The lid of an outdoor box opens by hand to 100°. At one end of the box this link must stop it there and follow it shut again.

Datum: the link's pivot on the lid.
- Lid pivot: 10 mm sleeve, 6 mm long, shared with a 2 mm washer.
- Box pin: 10 mm neck, 4 mm long, between a shoulder and a fixed head, both 22 mm across.
- Distance from pivot to pin: 55 mm with the lid shut, 226.8 mm at 100°.
- The link must go over the pin's fixed head at assembly, and never come off in use.
- Pull at full opening, if someone leans on the lid: 400 N.
- Rain gets in while the box is open.
- Ten a year.

The distance between the pins changes by 172 mm, so the link is a flat bar with a round hole at the lid and a long slot for the box's pin. The slot's far end is the stop.

Hole and slot are 10.4 mm wide, for free running on 10 mm. A 3 mm sheet leaves about 1 mm of play both in the pin's 4 mm neck and on the sleeve beside its washer. The bar is 22 mm wide, so 5.8 mm of steel stays on each side of the slot. At 400 N that is 11 MPa.

The pin's head is fixed, so the slot begins in a 22.5 mm keyhole that lets it through. The keyhole's centre is 35 mm from the pivot, 20 mm short of where the pin stands with the lid shut, so the neck never gets there in use. The bar swells to 34 mm round it to keep its walls as thick as the slot's.

It is laser cut from mild steel and zinc plated.

The part in build123d (millimetres):

```python
"""Stay."""

import math
from build123d import *

T30 = 3.04
LID_END = 750
PIVOT_Y, PIVOT_Z, LID_OPEN = -95, 689, 100
STAY_LID = (40, 714)
STAY_BOX = (22, 662)
STAY_W = 22
STAY_PIN_D = 22
KEYHOLE_BACK = 20
KEYHOLE_EYE = 34
SLEEVE_D = 10
LINK_HOLE = 10.4


def moved(origin, places, turn=0):
    cos, sin = math.cos(math.radians(turn)), math.sin(math.radians(turn))
    return [(origin[0] + x * cos - y * sin, origin[1] + x * sin + y * cos) for x, y in places]


def polar(r, degrees):
    return r * math.cos(math.radians(degrees)), r * math.sin(math.radians(degrees))


def holes(d, places, plane=Plane.XY, depth=None):
    """Holes at the places of a work plane: right through the piece, or only to this depth on either side of the plane."""
    with Locations(*[plane.location * Pos(*p) for p in places]):
        Cylinder(d / 2, 2 * (depth or LID_END), mode=Mode.SUBTRACT)


def lid_point(y, z, angle):
    """Where a point of the lid lies when the lid is open by that angle."""
    cos, sin = polar(1, angle)
    return PIVOT_Y + (y - PIVOT_Y) * cos - (z - PIVOT_Z) * sin, PIVOT_Z + (y - PIVOT_Y) * sin + (z - PIVOT_Z) * cos


STAY_SHUT, STAY_OPEN = math.dist(STAY_LID, STAY_BOX), math.dist(lid_point(*STAY_LID, LID_OPEN), STAY_BOX)
notch = ()

first, last = STAY_SHUT - KEYHOLE_BACK, STAY_OPEN - (LINK_HOLE - SLEEVE_D) / 2
with BuildPart() as stay:
    for width, start, eye, mode in ((STAY_W, 0, KEYHOLE_EYE, Mode.ADD), (LINK_HOLE, first, STAY_PIN_D + 0.5, Mode.SUBTRACT)):
        with BuildSketch():
            if notch:
                Polygon(*moved((last, 0), notch), align=None)
                offset(amount=width / 2)
            with Locations(((start + last) / 2, 0)):
                SlotCenterToCenter(last - start, width)
            with Locations((first, 0)):
                Circle(eye / 2)
        extrude(amount=T30, mode=mode)
    holes(LINK_HOLE, [(0, 0)])

result = stay.part
```
